A robot arm's elbow housing is open at the top for wiring. Close it against rain and hosing. Datum: elbow axis, housing centreline; y negative toward the gripper.

The opening is 88 mm wide from y −132 to −60 and from 60 to 123, and narrows to 52 mm at the axis. The housing's top is 104 mm wide and ends at y 135. M4 threads lie at (±34, −38), (±34, 38), (±30, 129). A screw head sits in an 11 mm recess at (0, −143) and must stay accessible.

On the lid stands a cable box, hollow below over x −32 to −8 and y 74 to 110. It has M4 threads in its foot at (−34, 115), (−6, 115), (−4.5, 71), (−35.5, 71). A cable with its plug goes up into it.

The arm's telescope pumps 0.13 litres of air a second through the housing; an M12 membrane vent passes it. The lid bears only the cable's pull. Annual need: 20.

A flat lid on sealant is enough, as the only load is the pull of a cable. I take 4 mm 5052-H32, cut by laser, drilled, tapped and anodised. The thickness gives the vent's M12 x 1.5 thread between two and three turns, so no nut is needed inside.

The lid is 100 mm wide and runs from y −136 to 135. It overlaps the opening by 6 mm at the sides and 12 mm at the rear. At the front only 4 mm is possible: the screw's recess begins at y −137.5, and the lid stops 1.5 mm short of it.

A 24 mm hole at (−20, 93) uses the full width of the cable box's hollow, so that the plug fits through. Four 4.5 mm holes take the box's screws from below, inside the sealed space. The vent sits at (10, −15), above the narrow part of the opening.

The model, in build123d:

```python
"""Elbow top lid. z = 0 is its underside, on the housing's top, 72 above the elbow axis."""

from build123d import *

PITCH = {3: 0.5, 4: 0.7, 5: 0.8, 6: 1, 8: 1.25, 10: 1.5, 12: 1.75}
CLEAR = {3: 3.4, 4: 4.5, 5: 5.5, 6: 6.6, 8: 9, 10: 11}
TAP_DEPTH = {3: 7, 4: 10, 5: 12, 6: 15, 8: 19, 10: 23}
SIDES = (1, -1)  # left, right
ELBOW_BOX_Y = (-225, 135)
ELBOW_LID_SCREWS = [(s * x, y) for s in SIDES for x, y in ((34, -38), (34, 38), (30, 129))]
CABLE_BOX = (-20, 93)
ELBOW_VENT = (10, -15)
CABLE_BOX_SCREWS = [(-14, 22), (14, 22), (15.5, -22), (-15.5, -22)]
PLANES = {"x": Plane.YZ, "y": Plane.XZ, "z": Plane.XY}  # sketches across x are drawn in (y, z), across y in (x, z)
WAYS = {"+x": (1, 0, 0), "-x": (-1, 0, 0), "+y": (0, 1, 0), "-y": (0, -1, 0), "+z": (0, 0, 1), "-z": (0, 0, -1)}
DOWNWARD = (Align.CENTER, Align.CENTER, Align.MAX)


def outline(*points, r=0):
    """A polygon; a third number at a corner is its radius, r that of all others."""
    with BuildSketch() as sketch:
        with BuildLine():
            Polyline(*[p[:2] for p in points], close=True)
        make_face()
        for x, y, radius in [(*p, r)[:3] for p in points]:
            if radius:
                fillet(sketch.vertices().sort_by_distance((x, y, 0))[0], radius)
    return sketch.sketch


def rect(x0, x1, y0, y1, r=0):
    return outline((x0, y0), (x1, y0), (x1, y1), (x0, y1), r=r)


def pad(sketch, start, end, across="z", mode=Mode.ADD):
    way = Vector(WAYS["+" + across])
    extrude(Pos(way * min(start, end)) * (PLANES[across] * sketch), abs(end - start), dir=way, mode=mode)


def on(face, level, points=((0, 0),)):
    """Places on a face that looks along "+x" to "-z", each with its z pointing out of the metal."""
    k = "xyz".index(face[1])
    return [Plane((*p[:k], level, *p[k:]), x_dir=(0, 1, 0) if k == 0 else (1, 0, 0), z_dir=WAYS[face]).location for p in points]


def drill(places, d, depth):
    with Locations(*places):
        Cylinder(d / 2, depth, align=DOWNWARD, mode=Mode.SUBTRACT)


def tap(places, m, through=0, depth=0):
    """Tapped holes, through a wall of that thickness or blind."""
    drill(places, m, through or depth or TAP_DEPTH[m])
    if not through:
        drill(places, round(m - PITCH[m] + 0.01, 1), (depth or TAP_DEPTH[m]) + 2 * PITCH[m])


def elbow_lid():
    with BuildPart() as lid:
        pad(rect(-50, 50, -136, ELBOW_BOX_Y[1], 4), 0, 4)
        drill(on("+z", 4, ELBOW_LID_SCREWS), CLEAR[4], 4)
    return lid.part


with BuildPart() as lid:
    add(elbow_lid())
    drill(on("+z", 4, [CABLE_BOX]), 24, 4)
    drill([Pos(*CABLE_BOX) * at for at in on("+z", 4, CABLE_BOX_SCREWS)], CLEAR[4], 4)
    tap(on("+z", 4, [ELBOW_VENT]), 12, 4)

result = lid.part
```
